- If a robot's elbow overruns at full speed, this part takes the hit once and is then changed from outside. There is one at each end of the travel.
- Energy to take: 54 J, within 3.7 mm of travel, after which the castings meet.
- It must stay unharmed under the drive's peak and the arm's weight: 313 Nm at a lever of 90 mm, or 3.5 kN.
- Seat: a flat face in cast aluminium that yields at about 180 MPa, with a hole 5.1 mm across and 14 deep.
- A flat steel face, 13 mm wide, arrives square to the hole. It should first touch 20 mm above the seat.
- Side walls leave 14 mm across the hole's centreline, 6.5 mm on one side and 7.5 on the other.
- Open to the room air.
- 3,000 a year.

54 J in 3.7 mm means a mean force of at least 14.6 kN, while 3.5 kN must do no harm. A short steel cup that is upset does both. With 11 mm outside and an 8.2 mm bore its wall has 42 mm², so at 235 MPa it yields at about 10 kN and then hardens. I estimate 3.2 mm of crush and 21 kN at the end, still to be proved by a crush test.

It is turned from S235 bar, which squashes without cracking. The foot is 12 mm across and 4 thick. At 21 kN it presses the aluminium with about 250 MPa, so the seat may dent and must be looked at after a hit; the side walls leave no room for a much wider foot. A 5 mm stem, 12 long, locates the cup in its hole. It is 0.1 mm loose there, so it is set in retaining compound, of the grade that comes apart; without it the cup would drop out as the arm moves. The height over the seat is 20 mm. Paint protects it, except on the stem, which stays bare: it has only 0.05 mm of room a side, and a coat could keep it out of its hole.

The part in CadQuery (millimetres):

```python
"""Damper 3."""

import cadquery as cq

LEAD = 0.5  # lead-in on seats and spigots
DAMPER_PIN = 5
D, BORE, FREE, FOOT, LONG, STEM = 11, 8.2, 16, 12, 20, 12
EDGE = 0.2


def make_damper_3():
    """Turned from normalised bar; its foot stands on z = 0."""
    floor, r = LONG - FREE, BORE / 2
    pin, foot, body = DAMPER_PIN / 2, FOOT / 2, D / 2
    shoulder = min(EDGE, (foot - body) / 3)  # the narrow step takes a smaller chamfer
    outside = [
        (0, -STEM),
        (pin - LEAD, -STEM),
        (pin, -STEM + 2 * LEAD),
        (pin, 0),
        (foot - EDGE, 0),
        (foot, EDGE),
        (foot, floor - shoulder),
        (foot - shoulder, floor),
        (body, floor),
        (body, LONG - EDGE),
        (body - EDGE, LONG),
        (0, LONG),
    ]
    inside = [(0, floor - 0.6 * r), (r, floor), (r, LONG), (0, LONG)]

    bore = cq.Workplane("XZ").polyline(inside).close().revolve(360, (0, 0), (0, 1))
    return cq.Workplane("XZ").polyline(outside).close().revolve(360, (0, 0), (0, 1)).cut(bore)


result = make_damper_3()
```
